- One side's landing gear for a 28 kg spray drone: it joins two leg sockets and stands on the ground.
- Datum: on the ground under the aircraft's middle; x out, y along, z up.
- The socket axes start at (90, ±256, 291) and run down along (0.414, ±0.588, −0.695).
- Each socket has an 18.3 mm bore with its floor 24 mm along that axis, and a level M4 cross bolt at 35 mm. Its mouth is at 46 mm.
- Two foam sleeves, 32 mm outside, 17.5 mm bore and 165 mm long, grip the level part, centred at y ±200.
- Hard landings bring 204 N up through each sleeve.
- Stubble, mud and spray chemicals. 1,000 needed yearly.

The two socket axes and the foam's radius fix the line: both legs reach a level runner 16 mm above the ground and 254 mm out. One bent tube follows it without a joint, and needs only standard bending tools.

The bore takes an 18 mm tube. The landing load has its longest lever at the bend, about 197 mm from the sleeve's middle, so 204 N gives 40 N m. With a 1.5 mm wall the section modulus is 296 mm³ and the stress about 136 MPa, against a yield of roughly 240 for 6061-T6.

Both bends have a 104 mm radius, 5.8 times the tube's diameter. They leave the runner straight to 284 mm from the middle, and the foam ends at 282.5, so a larger radius would run into the sleeves.

A 4.5 mm cross hole near each end takes the socket's bolt. Both are drilled in a jig after bending, since they must lie level in the finished aircraft. Powder coating keeps the chemicals off.

The part in build123d (millimetres):

```python
"""Skid. Lies flat: the runner along x, the legs rising toward +y."""

import math
from build123d import *

ARM_Z = 312  # height of the arm axes, the middle of the frame
FRAME_GAP = 38
PLATE_T = 2
DECK_Z = ARM_Z - FRAME_GAP / 2
BELLY_Z = DECK_Z - PLATE_T
CLEAR = {2.5: 2.9, 3: 3.4, 4: 4.5, 5: 5.5, 6: 6.6}  # clearance holes, ISO 273 medium
SKID_D, SKID_WALL, SKID_X, SKID_R, LEG_RAKE = 18, 1.5, 254, 104, 36
LEG_X, LEG_Y = 90, 256  # where a leg's axis meets the belly
FOAM_D = 32
SOCKET_FLOOR = 24
SOCKET_BOLT = 35


def sin(a):
    return math.sin(math.radians(a))


def cos(a):
    return math.cos(math.radians(a))


def tan(a):
    return math.tan(math.radians(a))


SKID_Z = FOAM_D / 2
SKID_HEIGHT = math.hypot(SKID_X - LEG_X, BELLY_Z - SKID_Z)  # in the skid's own plane
SKID_SPLAY = math.degrees(math.atan2(SKID_X - LEG_X, BELLY_Z - SKID_Z))
SKID_CORNER = LEG_Y + SKID_HEIGHT * tan(LEG_RAKE)


def leg_way(side, end):
    """Down along a leg from the belly."""
    return Vector(side * sin(SKID_SPLAY) * cos(LEG_RAKE), end * sin(LEG_RAKE), -cos(SKID_SPLAY) * cos(LEG_RAKE))


LEGS = [Plane((s * LEG_X, e * LEG_Y, BELLY_Z), x_dir=(leg_way(s, e).X, leg_way(s, e).Y, 0), z_dir=(0, 0, 1)).location for s in (1, -1) for e in (-1, 1)]
SKID_END = Vector(LEG_Y + SOCKET_FLOOR * sin(LEG_RAKE), SKID_HEIGHT - SOCKET_FLOOR * cos(LEG_RAKE))
SKIDS = [Plane((s * SKID_X, 0, SKID_Z), x_dir=(0, s, 0), z_dir=(s * cos(SKID_SPLAY), 0, sin(SKID_SPLAY))) for s in (1, -1)]
SKID_HOLES = [(SKIDS[0].to_local_coords(leg.position + leg_way(1, e) * SOCKET_BOLT), SKIDS[0].to_local_coords(SKIDS[0].origin + Plane(leg).y_dir))
              for leg, e in zip(LEGS, (-1, 1))]

with BuildPart() as skid:
    with BuildLine() as path:
        FilletPolyline((-SKID_END.X, SKID_END.Y), (-SKID_CORNER, 0), (SKID_CORNER, 0), (SKID_END.X, SKID_END.Y), radius=SKID_R)
    with BuildSketch(Plane(path.wire() @ 0, z_dir=path.wire() % 0)):
        Circle(SKID_D / 2)
        Circle(SKID_D / 2 - SKID_WALL, mode=Mode.SUBTRACT)
    sweep()
    with Locations(*[Plane(at, z_dir=way) for at, way in SKID_HOLES]):
        Cylinder(CLEAR[4] / 2, 2 * SKID_D, mode=Mode.SUBTRACT)

result = skid.part
```
